- Carries a cable duct between two equipment racks and steadies the top of a sheet wall in front of it.
- Datum: the duct's underside at mid-length, on the plane midway between the racks; x to the rear, y across, z up.
- Duct: 500 mm long, 100 wide, centred at y -9, with fixing slots at x ±200. With cables it weighs about 5 kg.
- Rack posts: flat steel faces at y ±98, from x 6 to x 45, running past z 0 above and below.
- Sheet wall: its rear face is at x -254, with a 4.5 mm hole at y 0, z -33. Its screw is turned from the front; the rear is out of reach. It passes on up to 35 N when hoses are plugged in.
- The wall and the duct must be removable.
- Dry cleanroom, 12 a year.

Only 39 mm of post is there to hold a 500 mm duct, so the shelf overhangs by 260 mm in front and 205 mm behind. A flat sheet would sag. I fold 2 mm DC01 into a channel, open below, 196 mm wide and 504 mm long. Its 30 mm sides stiffen the overhangs and lie flat against the posts for welding.

At the front a lip, 160 mm wide and 42 mm high, folds down against the sheet wall. It has an M4 thread 33 mm below the top, so the wall's screw needs no nut behind. Two more M4 threads at x ±200 hold the duct. In 2 mm sheet each has just under three turns. That is enough, since the duct's weight rests on the shelf and the wall brings only 35 N.

Laser cutting and folding need no tools of their own for 12 a year.

The part in FreeCAD (millimetres):

```python
"""Duct shelf. Hangs between the rack posts and steadies the top of the sheet wall in front"""

import FreeCAD as App
import Part
from FreeCAD import Vector

DOWN = Vector(0, 0, -1)
REAR = Vector(1, 0, 0)


def pm(half, middle=0):
    return (middle - half, middle + half)


SKIRT_Z = 80
SHEET = 2
TUBE = 80
DECK_Z = SKIRT_Z + TUBE
NICHE_Y = 98
NICHE_X = 298
NICHE_TOP_SCREW = (0, 0, 340)
CENTRE_DUCT, CENTRE_DUCT_SIZE, CENTRE_DUCT_SCREWS = (554, -9, 533), (500, 100), pm(200)


def rounded_box(x, y, z, middles, radius):
    """Box between the given limits, rounded at the edges with the given middles."""
    box = Part.makeBox(x[1] - x[0], y[1] - y[0], z[1] - z[0], Vector(x[0], y[0], z[0]))
    edges = [e for e in box.Edges if any(e.CenterOfMass.distanceToPoint(m) < 1e-4 for m in middles)]
    return box.makeFillet(radius, edges)


def channel(x, half, depth):
    """Sheet with both sides folded down, bent at a radius of one thickness."""
    middle = (x[0] + x[1]) / 2
    inner = half - SHEET
    outside = rounded_box(x, pm(half), (-depth, 0), [Vector(middle, y, 0) for y in pm(half)], 2 * SHEET)
    inside = rounded_box(x, pm(inner), (-depth, -SHEET), [Vector(middle, y, -SHEET) for y in pm(inner)], SHEET)
    return outside.cut(inside)


def bent_lip(x, length, height):
    """Lip folded down at x, with the start of the sheet behind it."""
    back = x + 2.5 * SHEET
    inner = x + SHEET
    outside = rounded_box((x, back), pm(length / 2), (-height, 0), [Vector(x, 0, 0)], 2 * SHEET)
    inside = rounded_box((inner, back), pm(length / 2), (-height, -SHEET), [Vector(inner, 0, -SHEET)], SHEET)
    return outside.cut(inside)


def edge_flange(part, x, length, height):
    """Folds the sheet's front edge down, with a relief at each end; x is the outer face of the lip."""
    width = length + 5 * SHEET
    relief = Part.makeBox(5 * SHEET, width, 2 * SHEET, Vector(x - 2.5 * SHEET, -width / 2, -SHEET))
    return part.cut(relief).fuse(bent_lip(x, length, height)).removeSplitter()


def holes(part, d, points, depth, way=DOWN):
    return part.cut([Part.makeCylinder(d / 2, depth, p, way) for p in points])


front, screw_z = NICHE_X + SHEET - CENTRE_DUCT[0], DECK_Z + NICHE_TOP_SCREW[2] - CENTRE_DUCT[2]
part = channel((front, CENTRE_DUCT_SIZE[0] / 2), NICHE_Y, 30)
part = edge_flange(part, front, 160, 9 - screw_z)
part = holes(part, 4, [Vector(front, 0, screw_z)], SHEET, REAR)
part = holes(part, 4, [Vector(x, CENTRE_DUCT[1], 0) for x in CENTRE_DUCT_SCREWS], SHEET)

result = part
Part.show(result)
```
